- Left side of a hanging two-bin squirrel feeder, outdoors all year; 5,000 a year.
- Datum: lower front corner of the wall's inner face; y back, z up.
- The floor butts against the inner face from z = 0 to 15 and y = 0 to 108. Its end has a pilot for a 3 × 35 mm screw at y = 61.5, z = 7.5.
- A 15 mm back board has its front face at y = 108, with holes for 3 × 35 mm screws at z = 60 and 135.
- A 2 mm pane, 99 mm wide, slides in from above in the plane y = 16.5. The bin is 92.5 mm wide, and the groove opposite is 4 mm deep. The pane needs 1 to 2 mm of play.
- A rail butts on at y = 7.5, z = 118.5. It has a 6 mm socket, 30 mm deep, for a 40 mm dowel.
- The lid reaches 15 mm outside the inner face. Its underside passes through y = 0, z = 152.5, rises 5.5° to the rear and may touch only in front.
- The floor puts 25 N on the wall.

A 15 mm pine board with upright grain fills the width under the lid and keeps its height steady as the weather changes.

- It is 108 mm deep, 152.5 mm high in front and 162 mm behind. That 5° slope leaves the lid about 0.9 mm clear at the rear, so it rests on the front corner.
- The pane groove is 3 mm wide and 4 mm deep, leaving 11 mm of wood. With the groove opposite it gives 92.5 + 8 - 99 = 1.5 mm of play. It runs the full height, in one straight pass.
- The dowel socket is 12 mm deep, so 3 mm of wood closes it to the weather. The dowel enters 11 mm and stands 29 mm in the rail.
- One countersunk hole at y = 61.5, z = 7.5 takes the floor screw, which carries the 25 N in shear together with glue.
- Two pilots in the rear edge, 21 mm deep, take the back board's screws.

It is sawn to the slope, grooved and drilled in a jig.

The part in CadQuery (millimetres):

```python
"""Left wall."""

from math import radians, tan
import cadquery as cq

BOARD = 15
DEPTH = 108
SLOPE = 5  # of the walls' tops
FRONT_H = 152.5
REAR_H = FRONT_H + DEPTH * tan(radians(SLOPE))
RAIL_TOP = 126
RAIL_Y = BOARD / 2
RAIL_Z = RAIL_TOP - BOARD / 2
DOWEL_D = 6
DOWEL_IN_WALL = 11
WALL_SOCKET = DOWEL_IN_WALL + 1
GROOVE_W = 3
GROOVE_DEPTH = 4
GROOVE_Y = BOARD + GROOVE_W / 2
BODY_SCREW_D = 3
BODY_PILOT_D, BODY_PILOT_DEPTH = 2, 21
CLEAR_D = 3.5
SINK_D = 2 * BODY_SCREW_D
SIDE_SCREW_Y = (DEPTH + BOARD) / 2
BACK_SCREW_Z = (60, 135)  # close together: above and below them the back is free to swell and shrink


def upright(*grooved):
    """Sloped board, grain upright, grooved on the given sides (-1, 1). Origin: middle of its front foot."""
    grooves = (
        cq.Workplane("XY")
        .pushPoints([(side * (BOARD - GROOVE_DEPTH) / 2, GROOVE_Y) for side in grooved])
        .rect(GROOVE_DEPTH, GROOVE_W)
        .extrude(REAR_H)
    )
    return (
        cq.Workplane("YZ")
        .polyline([(0, 0), (DEPTH, 0), (DEPTH, REAR_H), (0, FRONT_H)])
        .close()
        .extrude(BOARD / 2, both=True)
        .cut(grooves)
        .copyWorkplane(cq.Workplane("ZX", origin=(0, DEPTH, 0)))
        .pushPoints([(z, 0) for z in BACK_SCREW_Z])
        .hole(BODY_PILOT_D, BODY_PILOT_DEPTH)
    )


result = (
    upright(1)
    .copyWorkplane(cq.Workplane("YZ", origin=(BOARD / 2, 0, 0)))
    .pushPoints([(RAIL_Y, RAIL_Z)])
    .hole(DOWEL_D, WALL_SOCKET)
    .copyWorkplane(cq.Workplane("ZY", origin=(-BOARD / 2, 0, 0)))
    .pushPoints([(BOARD / 2, SIDE_SCREW_Y)])
    .cskHole(CLEAR_D, SINK_D, 90)
)
```
